One of two uprights that carry a tilting flask cradle; this one also carries the drive. Datum: the middle of its foot, z up, cradle on the -y side.
- Tilt axis: along y at z = 220. A Ø30 coupling turns on it, right through the column.
- Cradle side: a bearing plate, 80 mm wide, with M5 screws at x = ±20, z = 175. Its two 5 mm dowels stand out 4 mm at x = 0, z = 195 and 158. The upper one locates it.
- Drive side, 40 mm behind: a plate with M5 screws at (-20, 258) and (20, 182) in x and z. It carries a 1.5 kg motor and reacts with 5 Nm.
- Foot: two M5 screws from below at x = ±20.
- Wiped with solvents.
- 20 a year.

Four of the M5 screws lie on two upright lines at x = ±20, and that is how a 40 x 80 slotted aluminium profile is laid out. Nuts in its 8 mm slots take them at any height, so no threads are cut in the sides. A sawn length also comes straight and anodised, with no tooling.

The usual 40 x 80 with 8 mm slots has a 6.8 mm core bore at x = ±20, which is meant for M8. An M5 tap is 1.8 mm too small to find metal there. So both bores are tapped M8 at the lower end, 13 mm deep, and each takes an M8 to M5 reducing bush for its foot screw, set flush and held with permanent thread locker. If this column took all of the drive's 5 Nm, the foot screws would see 5 / 0.04 = 125 N.

A Ø34 hole through both faces at z = 220 gives the coupling 2 mm all round and leaves 23 mm of profile on each side. It nicks the core bores by 0.4 mm, which does no harm.

Slots don't locate anything to a tenth, so the bearing plate's dowels do. The upper hole is reamed to 5.02 mm. The lower is 5.1 mm, because it only keeps the plate upright and mustn't fight the first. The column is 387 mm high.

The model, in build123d:

```python
"""Drive column."""

import math
from dataclasses import dataclass
from build123d import *

TOP_Z = 900
TILT_AT = (356, -523, 1125)
COLUMN = (80, 40)
COLUMN_HIGH = 387
SLOT_X = 20
STAND = (178, 274, 5)
PILLOW_PINS = (-25, -62)
COUPLING_ROOM = 34
COLUMN_WAY = 8
ADD = Mode.ADD
CUT = Mode.SUBTRACT
PITCH = {2: 0.4, 2.5: 0.45, 3: 0.5, 4: 0.7, 5: 0.8, 6: 1, 8: 1.25, 10: 1.5}
UP = (0, 0, 1)


def sin(a):
    return math.sin(math.radians(a))


def cos(a):
    return math.cos(math.radians(a))


def tan(a):
    return math.tan(math.radians(a))


def frame(origin, z, x=None):
    return Location(Plane(origin, x_dir=x, z_dir=z))


def outline(corners):
    """A face through corners (x, y). A third number breaks the corner: a chamfer if positive, a radius if negative."""
    runs = []
    for a, b, c in zip(corners[-1:] + corners[:-1], corners, corners[1:] + corners[:1]):
        p, size = Vector(*b[:2]), b[2] if len(b) > 2 else 0
        u, v = (Vector(*a[:2]) - p).normalized(), (Vector(*c[:2]) - p).normalized()
        half = u.get_angle(v) / 2
        back = size if size >= 0 else -size / tan(half)
        crown = [p + (u + v).normalized() * -size * (1 / sin(half) - 1)] if size < 0 else []
        runs.append([p + u * back, *crown, p + v * back] if size else [p])
    edges = []
    for run, following in zip(runs, runs[1:] + runs[:1]):
        if len(run) > 1:
            edges.append(Edge.make_three_point_arc(*run) if len(run) == 3 else Edge.make_line(*run))
        if (following[0] - run[-1]).length > 1e-6:
            edges.append(Edge.make_line(run[-1], following[0]))
    return Face(Wire(edges))


def oblong(x0, x1, y0, y1, corner=0):
    return [(x0, y0, corner), (x1, y0, corner), (x1, y1, corner), (x0, y1, corner)]


def slab(corners, z0, z1, mode=ADD, on=Plane.XY):
    extrude(on.offset(z0) * outline(corners), z1 - z0, dir=on.z_dir, mode=mode)


@dataclass(frozen=True)
class Bore:
    """A drilled hole of full diameter d to depth; tapped M tap to tap_depth, countersunk to sink, or reamed."""
    at: tuple
    along: tuple
    d: float
    depth: float
    tap: float = 0
    tap_depth: float = 0
    sink: float = 0
    ream: bool = False
    fine: float = 0     # the pitch, if it isn't the coarse one


def tapped(at, along, m, depth, through=False, fine=0):
    """depth is the thread's; tap and drill run on past a through hole."""
    pitch = fine or PITCH[m]
    depth += 2 * pitch * through
    return Bore(at, along, round(20 * (m - pitch) + 0.01) / 20, round(depth + 1.6 * pitch, 1), m, depth, fine=fine)


def reamed(at, along, d, depth):
    return Bore(at, along, d, depth + 1, ream=True)


def drill(bores):
    cutters = []
    for b in bores:
        r = b.d / 2
        mouth = [(b.sink / 2 + 1, -1), (r, b.sink / 2 - r)] if b.sink else [(b.tap / 2, 0), (b.tap / 2, b.tap_depth), (r, b.tap_depth)] if b.tap else [(r, 0)]
        section = outline([(0, mouth[0][1]), *mouth, (r, b.depth), (0, b.depth + 0.6 * r)])
        cutters.append(frame(b.at, b.along) * Solid.revolve(Plane.XZ * section, 360, Axis.Z))
    add(cutters, mode=CUT)


def column_outline():
    """Slotted profile 40 x 80 with six 8 mm slots."""
    def slot(x, y, a):
        shape = [(-4.1, 0), (-4.1, 2.5), (-8, 2.5), (-8, 6.5), (-4, 10.5), (4, 10.5), (8, 6.5), (8, 2.5), (4.1, 2.5), (4.1, 0)]
        return [(x + u * cos(a) - v * sin(a), y + u * sin(a) + v * cos(a)) for u, v in shape]
    x, y = COLUMN[0] / 2, COLUMN[1] / 2
    half = [(-x, -y, -3), *slot(-SLOT_X, -y, 0), *slot(SLOT_X, -y, 0), (x, -y, -3), *slot(x, 0, 90)]
    return half + [(-c[0], -c[1], *c[2:]) for c in half]


COLUMN_WALL = 3
COLUMN_CORE = 6.8                       # the profile's core bores, at both SLOT_X, are made for M8
COLUMN_VOID = oblong(-9.5, 9.5, COLUMN_WALL - COLUMN[1] / 2, COLUMN[1] / 2 - COLUMN_WALL, -2)
TILT_UP = TILT_AT[2] - TOP_Z - STAND[2]


def column_bores(driven):
    """M8 to M5 bushes for the foot screws, the bearing plate's dowels, and the coupling's room. The other upright isn't driven, and has a small hole for a cable instead."""
    side = -1 if driven else 1
    dowels = zip(PILLOW_PINS, (5.02, 5.1))      # the upper one locates the plate, the lower one only keeps it upright
    return ([tapped((x, 0, 0), UP, 8, 13) for x in (-SLOT_X, SLOT_X)] + [reamed((0, side * COLUMN[1] / 2, TILT_UP + z), (0, -side, 0), d, 4) for z, d in dowels]
            + [Bore((0, side * COLUMN[1] / 2, TILT_UP), (0, -side, 0), *((COUPLING_ROOM, COLUMN[1] + 1) if driven else (COLUMN_WAY, COLUMN_WALL + 1)))])


driven = True

with BuildPart() as p:
    slab(column_outline(), 0, COLUMN_HIGH)
    slab(COLUMN_VOID, 0, COLUMN_HIGH, CUT)
    drill([Bore((x, 0, 0), UP, COLUMN_CORE, COLUMN_HIGH + 1) for x in (-SLOT_X, SLOT_X)])
    drill(column_bores(driven))

result = p.part
```
